Please design the seal between a solar panel and the plastic case under it. The case has an upright rib 1.6 mm wide and 5.5 mm high, which runs round a rectangle of 176 x 126 mm along its middle, with corners of 3.2 mm radius. The panel's flat underside, 180 x 130 mm, comes down over it and stops 1.5 mm above the rib's top.

A fence hangs down round the panel, 180.6 x 130.6 mm inside. Twelve screws about 50 mm apart pull the joint shut. Between them the plastic bows a little, so the seal must be soft and must follow.

It is laid on the rib by hand and may not slip off while the panel is lowered. It sees -10 to 40 °C air, more under a sunlit panel, and has to keep out water jets for five years. 100,000 a year.

The joint closes to a fixed 1.5 mm, so thickness alone sets the squeeze. A 2 mm ring loses 0.5 mm, or 25%.

Silicone of 30 Shore A suits it: soft enough for plastic parts held every 50 mm, and good at keeping its spring in heat. The ring is compression moulded, parted where the leg leaves it.

The section is an L. The flat part is 4 mm wide, so it covers the 1.6 mm rib with 1.2 mm over on each side. A leg 1.2 mm thick hangs 1.5 mm down the rib's outer face and keeps the ring in place as the panel comes down. The outside measures 180 x 130 mm, which leaves 0.3 mm to the fence.

The weak place is midway between screws, where the bowing plastic takes away part of the 0.5 mm. A jet test after heat cycles has to show that enough remains.

CAD program (CadQuery, mm):

```python
"""Body gasket."""

import cadquery as cq

PANEL_W = 180
PANEL_D = 130
GASKET_T = 2
GASKET_W = 4
SEAL_RIB = 1.6
LIP_H = 1.5


def rounded(width, depth, radius, inset=0):
    return (
        cq.Sketch()
        .rect(width - 2 * inset, depth - 2 * inset)
        .vertices()
        .fillet(radius - inset)
    )


def seal_line(grow):
    """The middle of the shell's seal rib, moved outward."""
    return rounded(PANEL_W - GASKET_W, PANEL_D - GASKET_W, 3.2, -grow)


base = cq.Workplane("XY", origin=(0, 0, -LIP_H))

opening = base.placeSketch(seal_line(-GASKET_W / 2)).extrude(LIP_H + GASKET_T)
rib_space = base.placeSketch(seal_line(SEAL_RIB / 2)).extrude(LIP_H)

gasket = (
    base.placeSketch(seal_line(GASKET_W / 2))
    .extrude(LIP_H + GASKET_T)
    .cut(opening)
    .cut(rib_space)
)

result = gasket
```
